Background: a guard surrounds the four 76 mm propellers of an indoor filming drone. Datum: frame centre, guard underside z = 0, mm.

- Rotor axes at (±41, ±41); keep 1 clear of the blades.
- Twelve soft feet hold it, three per rotor: on the outward diagonal and 69° to each side. Each neck is 4 high, 4.4 to 4.5 wide and 2.84 deep, leaning out 10° downward, centred at radius 46.9 at z = 0. A shoulder sits above it and 5.1 wide barbs below. Toes reach radius 49.6 and must all start together.
- Standoffs, 3.5 diameter, end at z = 7.6 at (±23.5, 0) and (0, ±23.5). M2 screws come from below; a 5 x 0.3 washer goes under each standoff.
- A flat cover bears on the underside.
- Load: 20 N inward on a ring.
- Must fit 200 x 200; 300 a year.

Four rings joined in one piece tie all twelve feet together. It is printed in PA12, flat, so the layers run round the rings; a mould this large does not pay for 300.

The bores have a 40.8 mm radius, centred 0.8 mm outside the rotors in x and y. That gives a 2 mm shared wall and a 1.7 mm tip gap. Curved bridges close the outer valleys between rings.

The rings are 4 mm high, the length of a foot's neck, and about 3 mm thick on their outer arcs. Between two sockets, 20 N makes about 150 N mm, or 25 MPa over 6 mm³.

Each socket is 4.3 mm wide, tight on the neck, with 0.1 mm of play in depth. It opens outward as a funnel to radius 49.6 mm, so every splayed toe enters at once.

Four 7 mm bosses rise to the standoffs. A 0.6 mm deep seat holds each washer in place, and a web fills the wedge between the rings behind each boss.

CAD program (FreeCAD, mm):

```python
"""Ring guard."""

from math import cos, radians, sin, tan
import FreeCAD as App
import Part
from FreeCAD import Vector

MOTOR = 41  # each rotor axis from both centre lines
DECK = 40  # top of the top plate over the floor
PLATE_T = 3
UNDER = DECK - PLATE_T
M2_PRINT = 2.4  # M2 clearance in a print
POST = 23.5  # the side standoffs from the centre
RING_CENTRE, RING_IN, RING_OUT = 41.8, 40.8, 43.8  # a 3-inch propeller runs 1.5 or more clear of its ring
RING_Z, RING_H = 9.4, 4
RING_LIP, RING_GROOVE, RING_EDGE, RING_LEAN = 0.8, 0.6, 0.4, 1  # the lower lip stands out by the lean
BRIDGE_R, BRIDGE_SWEEP = 40, 56
BRIDGE_CENTRE = RING_CENTRE + ((RING_OUT + BRIDGE_R) ** 2 - RING_CENTRE**2) ** 0.5  # the bridge is tangent to both its rings
SOCKET_IN, SOCKET_OUT, SOCKET_W, SOCKET_CROWN, SOCKET_FLARE = 43, 49.6, 9.2, 1.1, 1.1
EYE_W, EYE_PLAY, EYE_LEAD = 4.3, 0.1, 0.4  # 0.1 to 0.2 tight across the neck, with play in its depth
MOUTH_R = 49.6  # the eye opens outward as a funnel that reaches past the splayed toe, so that all toes start together
STANDOFF_L = 20
WASHER_T = 0.3
WASHER_Z, WASHER_SEAT_D, WASHER_SEAT_H = UNDER - STANDOFF_L - WASHER_T, 5.3, 0.6
POST_BOSS_D, POST_BOSS_H, POST_WEB_L, POST_WEB_W = 7, WASHER_Z + WASHER_SEAT_H - RING_Z, 8, 3.4
HUB_T = 4
LEG_SPREAD = 69  # between neighbouring legs; the middle one points diagonally outward
LEG_ANGLES = [45 - LEG_SPREAD, 45, 45 + LEG_SPREAD]
LEG_T = 2.8
LEG_START, LEG_Z = 8, UNDER - HUB_T + LEG_T / 2
ARCH_R, ARCH_TURN, KNEE_R, FOOT_SPLAY = 66, 19, 26, 10
ANKLE_R = LEG_START + (ARCH_R - KNEE_R) * sin(radians(ARCH_TURN)) + KNEE_R * cos(radians(FOOT_SPLAY))  # where the knee runs into the straight foot
ANKLE_Z = LEG_Z - ARCH_R + (ARCH_R - KNEE_R) * cos(radians(ARCH_TURN)) + KNEE_R * sin(radians(FOOT_SPLAY))
FOOT_T = LEG_T / cos(radians(FOOT_SPLAY))

O = Vector(0, 0, 0)
Z = Vector(0, 0, 1)


def foot_r(z):
    """How far the middle of a splayed foot lies from its rotor axis at this height."""
    return ANKLE_R + (ANKLE_Z - z) * tan(radians(FOOT_SPLAY))


def polygon_face(points):
    """A flat face with these corners."""
    return Part.Face(Part.makePolygon(points + points[:1]))


def quarters(shape):
    """Four copies of a shape, a quarter turn apart around the centre."""
    return [shape.rotated(O, Z, turn) for turn in range(0, 360, 90)]


def at_sockets(shape):
    """A copy of a shape for each leg of each rotor."""
    copies = []
    for angle in LEG_ANGLES:
        copies += quarters(shape.rotated(O, Z, angle).translated(Vector(MOTOR, MOTOR, 0)))
    return copies


def rim_section(back, face):
    """The guard's section between two radii: a plain back and a leaning, grooved face."""
    way = 1 if face > back else -1
    foot, low, middle, high = (
        Vector(face + way * RING_LEAN * (1 - z / RING_H), 0, z) for z in (0, RING_LIP, RING_H / 2, RING_H - RING_LIP)
    )
    outline = Part.makePolygon([
        low,
        foot,
        Vector(back, 0, 0),
        Vector(back, 0, RING_H - RING_EDGE),
        Vector(back + way * RING_EDGE, 0, RING_H),
        Vector(face, 0, RING_H),
        high,
    ])
    groove = Part.Arc(high, middle - Vector(way * RING_GROOVE, 0, 0), low).toShape()
    return Part.Face(Part.Wire(outline.Edges + [groove]))


def socket_block():
    """The waisted block that takes one leg, along x."""
    wires = []
    for z, waist in ((0, 0), (RING_LIP, 0), (RING_H / 2, RING_GROOVE), (RING_H - RING_LIP, 0), (RING_H, 0)):
        out, half = SOCKET_OUT + SOCKET_FLARE * z / RING_H, SOCKET_W / 2 - waist
        start, end = Vector(out - SOCKET_CROWN, half, z), Vector(out - SOCKET_CROWN, -half, z)
        sides = Part.makePolygon([start, Vector(SOCKET_IN, half, z), Vector(SOCKET_IN, -half, z), end])
        crown = Part.Arc(end, Vector(out, 0, z), start).toShape()
        wires.append(Part.Wire(sides.Edges + [crown]))
    return Part.makeLoft(wires, True, True)


def socket_eye():
    """The foot's way through its socket, along x: a funnel on the outer side and a lead-in on the other three."""
    half = (FOOT_T + EYE_PLAY) / 2
    throat = foot_r(RING_Z) + half
    levels = ((0, 0), (RING_H - EYE_LEAD, 0), (RING_H, EYE_LEAD))
    depth = [Vector(foot_r(RING_Z + z) - half - lead, -SOCKET_W / 2, z) for z, lead in levels]
    depth += [Vector(MOUTH_R, -SOCKET_W / 2, RING_H), Vector(throat, -SOCKET_W / 2, 0)]
    width = [Vector(0, EYE_W / 2 + lead, z) for z, lead in levels]
    width += [Vector(0, -EYE_W / 2 - lead, z) for z, lead in reversed(levels)]
    along = polygon_face(depth).extrude(Vector(0, SOCKET_W, 0))
    across = polygon_face(width).extrude(Vector(SOCKET_OUT + SOCKET_FLARE, 0, 0))
    return along.common(across)


block, eye = socket_block(), socket_eye()
ring_place = Vector(RING_CENTRE, RING_CENTRE, 0)

# the bore trims the inside of the ring
ring = rim_section(RING_IN / 2, RING_OUT).revolve(O, Z, 360)
ring = ring.rotated(O, Z, 45).translated(ring_place)

# the propeller's room, with the ring's broken top edge
bore = polygon_face([
    Vector(0, 0, 0),
    Vector(RING_IN, 0, 0),
    Vector(RING_IN, 0, RING_H - RING_EDGE),
    Vector(RING_IN + RING_EDGE, 0, RING_H),
    Vector(0, 0, RING_H),
]).revolve(O, Z, 360)
bore = bore.rotated(O, Z, 45).translated(ring_place)

bridge = rim_section(BRIDGE_R + RING_OUT - RING_IN, BRIDGE_R).rotated(O, Z, 180 - BRIDGE_SWEEP / 2)
bridge = bridge.revolve(O, Z, BRIDGE_SWEEP).translated(Vector(BRIDGE_CENTRE, 0, 0))

rings = quarters(ring)
guard = rings[0].multiFuse(rings[1:]).removeSplitter()
guard = guard.cut(quarters(bore)).removeSplitter()
guard = guard.multiFuse(at_sockets(block)).removeSplitter()
guard = guard.multiFuse(quarters(bridge)).removeSplitter()
guard = guard.cut(at_sockets(eye)).removeSplitter()

# fills the wedge between two rings behind each boss
web = Part.makeBox(POST_WEB_L, POST_WEB_W, RING_H, Vector(POST, -POST_WEB_W / 2, 0))
guard = guard.multiFuse(quarters(web)).removeSplitter()
boss = Part.makeCylinder(POST_BOSS_D / 2, POST_BOSS_H, Vector(POST, 0, 0))
guard = guard.multiFuse(quarters(boss)).removeSplitter()

hole = Part.makeCylinder(M2_PRINT / 2, POST_BOSS_H, Vector(POST, 0, 0))
seat = Part.makeCylinder(WASHER_SEAT_D / 2, WASHER_SEAT_H, Vector(POST, 0, POST_BOSS_H - WASHER_SEAT_H))
guard = guard.cut(quarters(seat)).cut(quarters(hole)).removeSplitter()

result = guard
Part.show(result)
```
